Two connectors stand on a servo motor through this adapter, and their wires run down through it. The datum is the centre of its footprint; y runs rearward.

- Motor: a flat seat, 82 x 62 mm, with M3 threads at ±36, ±24 and two 16 mm holes at ±21.5, 2.
- Connectors: centred over those holes, each with a 25.5 mm square flange, 2.5 mm thick, and four M3 x 8 screws in a 19.8 mm square. They bring their own seals on top.
- A plastic bush is pressed into each wire hole from below; its flange is 17 mm across and 1 thick.
- An O-ring, 17 x 1.5 mm, seals round each bush against the motor.
- The connectors' barrels, 23 mm wide, run forward close beside the front screws.
- The plate carries the earth path.
- IP65; 2,000 a year.

I mill this plate from 6061-T6 flat bar. It has only holes and shallow pockets, so a casting die would not pay, and aluminium carries the earth path through its bare joint faces.

It is 80 x 60 mm, which leaves 1 mm of margin round it in the seat. At 7 mm thick it gives the connector screws their full 5.5 mm of thread and sinks the countersunk M3 heads flush.

Underneath, each 16 mm wire hole has a pocket 21 mm across and 1.2 deep. It squeezes the 1.5 mm O-ring by 20% and hides the bush's flange, which backs the ring from inside. The connector screw holes lie 14 mm from each centre, outside the pocket's 10.5 mm radius, so water in a thread stays outside the seal. The front screws' centres lie 3 mm beyond the barrels' edges, where a slim driver reaches past.

The part in CadQuery (millimetres):

```python
"""Connector plate."""

import cadquery as cq

CLEARANCE = {3: 3.4, 4: 4.5, 5: 5.5}  # ISO 273
SINK = 2.28  # a countersink's diameter, in screw diameters
PAD_W = 80
PAD_L = 60
PAD_T = 7
PAD_R = 2
PAD_AT = 260
PAD_SCREW_PITCH = (72, 48)
LEAD_HOLE_D = 16
SOCKET_X = 21.5
SOCKET_AT = 262
SOCKET_HOLES = 19.8
GLAND_D = 21
GLAND_DEPTH = 1.2


def corners(x, y):
    return [(x, y), (-x, y), (-x, -y), (x, -y)]


PAD_SCREWS = corners(PAD_SCREW_PITCH[0] / 2, PAD_SCREW_PITCH[1] / 2)
SOCKET_SCREWS = [(side * SOCKET_X + x, SOCKET_AT - PAD_AT + y) for side in (-1, 1) for x, y in corners(SOCKET_HOLES / 2, SOCKET_HOLES / 2)]
LEAD_HOLES = [(side * SOCKET_X, SOCKET_AT - PAD_AT) for side in (-1, 1)]

plate = (
    cq.Workplane("XY")
    .box(PAD_W, PAD_L, PAD_T, centered=(True, True, False))
    .edges("|Z")
    .fillet(PAD_R)
    .faces(">Z")
    .workplane(origin=(0, 0, PAD_T))
    .tag("top")
    .pushPoints(LEAD_HOLES)
    .hole(LEAD_HOLE_D)
    .workplaneFromTagged("top")
    .pushPoints(SOCKET_SCREWS)
    .hole(3)
    # Clearance and seat for ISO 10642 screws
    .workplaneFromTagged("top")
    .pushPoints(PAD_SCREWS)
    .cskHole(CLEARANCE[3], SINK * 3, 90)
)

# Glands of the O-rings underneath
glands = cq.Workplane("XY").pushPoints(LEAD_HOLES).circle(GLAND_D / 2).extrude(GLAND_DEPTH)

result = plate.cut(glands)
```
